Each arm of a small four-rotor craft stands on a springy wire leg. This part joins leg to arm.

Datum: the point where the leg's axis meets the arm's axis; x runs outwards along the arm.

1. The arm is a thin-walled aluminium tube, 8 mm wide and 12 mm high, crossed by a level 2.1 mm hole at x = 7 mm.
2. The leg is straight 3 mm steel wire, sloping outwards at 41 degrees below the arm. It starts 13.8 mm from the datum, and its foot is 157 mm from it.
3. A hard landing pushes the foot up with 14 N.
4. Motor leads pass 2.5 mm above the arm. A cable tie rings the arm from x = 28 mm.
5. The part slides on from the arm's outer end and must not turn or creep along.
6. The leg goes in last, and stays in.

Four a year, for outdoor use.

A slanting bore on a rectangular sleeve is awkward to mill and easy to print, so I make this in PA12 powder. The sleeve runs from x = 2 to 20 mm, and its bore is 8.3 x 12.3 mm, 0.3 mm over the arm. The flats stop it turning.

One level M2 bolt pins it. In a landing the sleeve's nose pushes up under the arm and the bolt holds its inner end up: 14 x (118 - 20) / 13 = 106 N. On two cheeks 1.85 mm thick, that is about 14 MPa of bearing pressure. A 1 mm slit along the top lets the bolt draw the cheeks onto the arm, and leaves the loaded floor whole.

A cone, tapering from 10 to 7 mm, carries the leg. Its 3.3 mm blind hole gives 17 mm of bonded length and a stop for the wire. The sleeve's top stands 1.95 mm over the arm, under the leads.

The model, in CadQuery:

```python
"""Leg socket. A rectangular sleeve, slit on top: its bolt pins it to the arm and draws its cheeks onto the flats. The origin is where the leg's axis meets the arm's."""

import math
import cadquery as cq

ARM_Z = 104
ARM_W = 8
ARM_H = 12
LEG_D = 3
LEG_SLOPE = 41
LEG_L = 143
LEG_FROM = (ARM_Z - LEG_D / 2 * math.cos(math.radians(LEG_SLOPE))) / math.sin(math.radians(LEG_SLOPE)) - LEG_L
BOLT_D = 2
PRINT_PLAY = 0.3  # across a printed bore
SOCKET_W, SOCKET_H, SOCKET_CORNER, SOCKET_BACK, SOCKET_NOSE, SOCKET_SLIT, SOCKET_BOLT_X = 12, 15.6, 1.5, 2, 20, 1, 7  # leg socket
SOCKET_ROOT_D, SOCKET_TIP_D, SOCKET_FROM, SOCKET_TO = 10, 7, 9, 31
LEAD_IN = 0.3

slope = math.radians(LEG_SLOPE)
down = cq.Plane(origin=(0, 0, 0), xDir=(0, 1, 0), normal=(math.cos(slope), 0, -math.sin(slope)))
bore, leg = (ARM_W + PRINT_PLAY, ARM_H + PRINT_PLAY), LEG_D + PRINT_PLAY
middle = (0, PRINT_PLAY / 2)  # the floor of the bore bears on the arm

socket = (
    cq.Workplane("YZ")
    .workplane(offset=SOCKET_BACK)
    .center(*middle)
    .rect(SOCKET_W, SOCKET_H)
    .extrude(SOCKET_NOSE - SOCKET_BACK)
    .edges("|X")
    .fillet(SOCKET_CORNER)
)
cone = cq.Solid.makeCone(
    SOCKET_ROOT_D / 2,
    SOCKET_TIP_D / 2,
    SOCKET_TO - SOCKET_FROM,
    pnt=down.toWorldCoords((0, 0, SOCKET_FROM)),
    dir=down.zDir,
)
socket = (
    socket.union(cq.Workplane(obj=cone))
    .copyWorkplane(cq.Workplane(down).workplane(offset=SOCKET_TO))
    .pushPoints([(0, 0)])
    .cskHole(leg, leg + 2 * LEAD_IN, 90, depth=SOCKET_TO - LEG_FROM)
)
socket = socket.cut(cq.Workplane("YZ").center(*middle).rect(*bore).extrude(SOCKET_TO, both=True))
mouths = [edge for face in socket.faces("|X").vals() for wire in face.innerWires() for edge in wire.Edges()]
socket = socket.newObject(mouths).chamfer(LEAD_IN)

slit = cq.Workplane("XY").box(2 * SOCKET_TO, SOCKET_SLIT, SOCKET_H, centered=(True, True, False))
bolt = cq.Workplane("XZ").center(SOCKET_BOLT_X, 0).circle((BOLT_D + PRINT_PLAY) / 2).extrude(SOCKET_W, both=True)

result = socket.cut(slit).cut(bolt)
```
